A shaft lies across a rail cart and brings up to 100 N m from a reducer to a double sprocket at each end, half to each. Measured from its middle, the reducer's hollow output reaches from +83 to +190 and has a 28 mm bore with an 8 mm keyway, with its key at +110; the sprockets have 25 mm bores, 8 mm keyways and hubs from 372.5 to 400.5 on both sides, followed by spacer rings and 6205 bearings, 25 mm bore, from 407 to 422. The shaft is pushed in lengthwise through one end wall and the reducer with its keys already in place, and front and rear wheels must stay in step; 150 a year.

The reducer's bore sets the middle at 28 mm. Bright C45 bar of that size needs no turning there, so the lathe holds it through the spindle and works only the ends. These are turned to 25 mm, and the step at 372.5 locates each sprocket. The ends are ground for the bearings, and the shaft is 844 mm long.

Torsion is low even if one end takes all: 16 × 100,000/(π × 25³) = 33 MPa before the keyway's notch. Stiffness matters more, as the reducer sits off centre. The longer side has 221 mm more shaft, and 50 N m twists that by 0.0023 rad, or 0.14 mm at the rim of a 120 mm wheel.

All three keyways lie in one line. The leading key can then pass through the reducer's keyway as the shaft goes in.

CAD program (OpenSCAD, mm):

```openscad
// Lay shaft.

$fn = 96;

LEAD_IN = 0.5;
STROKE = 40;  // of track change and lift
CHAIN_PITCH = 12.7;
TEETH = 15;
HUB_L = 28;
SIDE_LINKS = 50;
TIE_LINKS = 46;
FEED_LINKS = 42;

function span(links) = (links - TEETH) / 2 * CHAIN_PITCH;

INNER_Y = span(TIE_LINKS) / 2;
OUTER_Y = INNER_Y + span(SIDE_LINKS);
FEED_Y = OUTER_Y - sqrt(pow(span(FEED_LINKS), 2) - pow(STROKE / 2, 2));
LAY_BEARING = [25, 52, 15];  // 6205-2RS C3
HUB_BORE = 25;
BEARING_PRESS = 0.01;
KEY_W = 8;
KEY_H = 7;
KEY_L = 25;
KEY_DEPTH = 4;
HOUSING_L = 50;
SPROCKET_SHOULDER = -HOUSING_L - 6.5;
SPROCKET_END = SPROCKET_SHOULDER - HUB_L;
AISLE_FACE = 457;
LAY_D = 28;
LAY_SEAT = 27.98;
LAY_SHOULDER = AISLE_FACE + SPROCKET_END;
LAY_END = AISLE_FACE - HOUSING_L + LAY_BEARING[2];
OUTPUT_Y = FEED_Y - 40;  // the middle of the reducer's gears
LAY_KEYS = [-LAY_SHOULDER - HUB_L / 2, OUTPUT_Y, LAY_SHOULDER + HUB_L / 2];

// Revolves a half section of [radius, z] about Z.
module turn(section) {
    rotate_extrude() polygon(section);
}

// Closed keyways on the +X side of a shaft of radius r.
module keyways(spots, r) {
    for (z = spots)
        translate([r - KEY_DEPTH, 0, z])
            rotate([0, 90, 0])
                linear_extrude(height = KEY_H)
                    hull()
                        for (side = [-1, 1])
                            translate([side * (KEY_L - KEY_W) / 2, 0])
                                circle(d = KEY_W);
}

LAY_RACE = (LAY_BEARING[0] + BEARING_PRESS) / 2;
LAY_SIDE = [
    [LAY_RACE - LEAD_IN, LAY_END],
    [LAY_RACE, LAY_END - LEAD_IN],
    [LAY_RACE, LAY_SHOULDER],
    [LAY_SEAT / 2 - LEAD_IN, LAY_SHOULDER],
    [LAY_SEAT / 2, LAY_SHOULDER - LEAD_IN]
];

difference() {
    turn(concat(
        [[0, LAY_END]],
        LAY_SIDE,
        [for (i = [len(LAY_SIDE) - 1 : -1 : 0]) [LAY_SIDE[i][0], -LAY_SIDE[i][1]]],
        [[0, -LAY_END]]
    ));
    keyways([LAY_KEYS[0], LAY_KEYS[2]], HUB_BORE / 2);
    keyways([LAY_KEYS[1]], LAY_D / 2);
}
```
